Holds the three cable sockets of an actuator and covers the plugs behind them. y is forward from the motor plate's front face, z up from the screw's axis, x from the middle.

- Motor plate: 106 mm wide and 15 mm thick, top at z = 145, with two M4 threads at x = ±33, y = -7.5.
- Belt housing behind it: top at z = 113, from y = -15 to -41.
- Two wire looms, 9 mm across, come over the plate side by side through a notch in its middle, 22 mm wide.
- Sockets: three GX20, facing rearward, each with a 20 mm thread. The middle one has a 32 mm flange, and the panel nuts are 23 mm across flats. Fingers must reach the plugs' coupling rings.
- The looms are plugged in first; the hood is then set down over them.
- Hands push and pull on the plugs. Dry hall, vibration.
- Yearly need: 300.

One strip of 1.2 mm steel sheet, cut, folded three times and powder coated, bridges the step between plate and housing. It is 107 mm wide, and its sides stay open, which saves two folds but lets some dust in.

The top lies on the motor plate under two M4 screws. The back drops to the belt housing and ends in a 10 mm lip that rests on it. The lip stiffens the back's lower edge but isn't screwed down, so a hard push on a plug can flex the back.

The back is 33.2 mm high, so the 32 mm socket flange fits within it, with its top and bottom over the bends. The three holes are 20.4 mm across and 37.5 mm apart, which leaves 5.8 mm of sheet outside the outer ones.

A front flange, 12 mm high, hangs over the plate's face. A gap of 26 mm in its middle lets the hood come down over the looms, which are about 20 mm wide together.

The model, in build123d:

```python
"""Socket hood."""

from build123d import *

SHEET = 1.2
CLEAR = {2: 2.4, 3: 3.2, 4: 4.5, 6: 6.6, 10: 11}
PLATE_T = 15
PLATE_TOP_Z = 145
HOUSING_TOP_Z = 113
HOOD_W, HOOD_L, HOOD_LIP, HOOD_SCREWS_X = 107, 42, 10, (-33, 33)
HOOD_FRONT_Y, HOOD_FRONT_H, HOOD_NOTCH_W, HOOD_NOTCH_Y = 0.7, 12, 26, -1  # the front flange, and the gap in it for the looms
SOCKET_HOLE = 20.4
SOCKET_PITCH = 37.5
SOCKET_Z = 129.6


def chamfered(points):
    """A closed outline of (diameter, z, chamfer) as plain (radius, z) corners."""
    corners, out = [Vector(p[0] / 2, p[1]) for p in points], []
    for k, (here, point) in enumerate(zip(corners, points)):
        neighbours = (corners[k - 1], corners[(k + 1) % len(points)])
        out += [here + (other - here).normalized() * point[2] for other in neighbours] if any(point[2:]) else [here]
    return [(p.X, p.Y) for p in out]


def half_section(outside, inside):
    inside = inside or [(0, outside[0][1]), (0, outside[-1][1])]
    with BuildSketch(Plane.XZ) as section:
        Polygon(*chamfered(outside + inside[::-1]), align=None)
    return section.sketch


def sink(places, way, outline):
    """Cuts a hole of that outline, (diameter, depth), at each place of the piece being built."""
    for place in places:
        plane = Plane(place, z_dir=way)
        revolve(plane.location * half_section(outline, [(0, 0)] + [(0, outline[-1][1])] * bool(outline[-1][0])), Axis(place, way), mode=Mode.SUBTRACT)


def folded_strip(plane, inner, outer):
    """The section of a folded sheet, from the corners of its two faces."""
    with BuildSketch(plane) as section:
        with BuildLine():
            FilletPolyline(*inner, radius=SHEET)
            FilletPolyline(*outer, radius=2 * SHEET)
            Line(inner[0], outer[0])
            Line(inner[-1], outer[-1])
        make_face()
    return section.sketch


UP = (0, 0, 1)

back, lip, front, top = SHEET - HOOD_L, HOOD_LIP - HOOD_L, HOOD_FRONT_Y, PLATE_TOP_Z
edge = top + SHEET - HOOD_FRONT_H
with BuildPart() as hood:
    extrude(folded_strip(Plane.YZ, [(front, edge), (front, top), (back, top), (back, HOUSING_TOP_Z + SHEET), (lip, HOUSING_TOP_Z + SHEET)],
                         [(front + SHEET, edge), (front + SHEET, top + SHEET), (-HOOD_L, top + SHEET), (-HOOD_L, HOUSING_TOP_Z), (lip, HOUSING_TOP_Z)]), HOOD_W / 2, both=True)
    with Locations((0, HOOD_NOTCH_Y, edge)):
        Box(HOOD_NOTCH_W, HOOD_FRONT_H, HOOD_FRONT_H, align=(Align.CENTER, Align.MIN, Align.MIN), mode=Mode.SUBTRACT)
    sink([(x, -PLATE_T / 2, PLATE_TOP_Z) for x in HOOD_SCREWS_X], UP, [(CLEAR[4], 0), (CLEAR[4], SHEET)])
    # panel holes for GX20 sockets
    sink([(k * SOCKET_PITCH, -HOOD_L, SOCKET_Z) for k in (-1, 0, 1)], (0, 1, 0), [(SOCKET_HOLE, 0), (SOCKET_HOLE, SHEET)])

result = hood.part
```
